A water inlet box runs along the outside of a tank wall, and each of its two ends needs closing, 40 closures a year. The box is a folded channel of 3 mm stainless sheet, 280 mm high and 150 mm deep outside, with 7 mm outer corner radii; its open side lies against the flat tank wall. Pump water inside reaches 0.3 bar, and the closure must seal against both channel and wall. Beyond the channel's end 6 mm of tank wall remain free.

A plate set inside the channel would need a close fit in its folded corners. I lay it over the channel's end instead, so its outline simply repeats the outside of the section: 280 x 150 mm, with two 7 mm corners toward the outside and two square ones at the tank wall. All four edges are then open to a weld from outside.

The material is stainless 304, like the box, laser-cut and tumbled. At 0.3 bar, taken as a strip across the 150 mm depth with fixed ends, 3 mm sheet sees 0.03 x 150² / (2 x 3²) = 38 MPa. That is low, and the thickness matches the channel for welding. It takes up 3 of the 6 mm of free wall, which leaves room for the weld.

CAD program (build123d, mm):

```python
"""Inlet end."""

from build123d import *

TANK_T = 3
INLET = (150, 280)
INLET_R = 4


def outline(*corners):
    """A face through (x, y) or (x, y, radius)."""
    with BuildSketch() as face:
        with BuildLine():
            Polyline(*[c[:2] for c in corners], close=True)
        make_face()
        for x, y, radius in (c for c in corners if len(c) == 3):
            fillet(face.vertices().sort_by_distance((x, y, 0))[0], radius)
    return Face(face.face().outer_wire()) if face.face().normal_at().Z > 0 else -face.face()


a = INLET[1] / 2
with BuildPart() as sheet:
    extrude(outline((-a, INLET[0]), (-a, 0, INLET_R + TANK_T), (a, 0, INLET_R + TANK_T), (a, INLET[0])), TANK_T / 2, both=True)

result = sheet.part
```
